Touching either rear quarter of a robot's plastic roof should be felt by a capacitive sensor, which needs a conductive area under the roof. In the left quarter, measured from the robot's centre, the roof's underside is flat out to x 51.5 and to a slanting line from (41, 36.1) to (14, 51.7). Lips round a light cross take the strips up to x 5.2 and up to y 5.2, blended with a 13.9 mm radius where they meet. Magnet bosses of 7.5 mm stand at (15.5, 16.5), (46.5, 16.5) and (15.5, 52). A sprung, gold-plated pin, 1.1 mm across, presses from below at (25, 25). The right quarter is the mirror image. A child may lean on the roof with 100 N at (28, 28). Two go into each robot, 100,000 a year.

The sensor wants area and the pin wants a clean metal face. A flat plate of 0.3 mm steel gives both and is blanked in one stroke. Tin, 5 µm thick, keeps the steel from rusting where the pin touches.

The plate spans 30.5 × 32.5 mm of the quarter at its widest. Its inner corner is notched round the nearest magnet boss, with about 1.3 mm of air, and its outer edge slants with the roof. The pin lands near the middle, so a small shift of the roof does not matter.

Being flat and tinned on both faces, the same plate turned over serves the right quarter, and one die makes both. It is stuck to the roof.

It has to bend with the roof, and that is its weak spot: I expect it to take a set from about 80 N, short of the 100 N asked. This is to be tested.

CAD program (CadQuery, mm):

```python
"""Rear electrode."""

import cadquery as cq

ELECTRODE_T = 0.3
REAR_ELECTRODE = [(10.5, 21.5, 2), (20.5, 21.5, 4), (20.5, 12, 2), (41, 12, 2), (41, 29, 8), (14, 44.5, 3), (10.5, 44.5, 1)]


electrode = cq.Workplane("XY").polyline([c[:2] for c in REAR_ELECTRODE]).close().extrude(ELECTRODE_T)
for x, y, r in REAR_ELECTRODE:
    electrode = electrode.edges(cq.selectors.NearestToPointSelector((x, y, ELECTRODE_T / 2))).fillet(r)

result = electrode
```
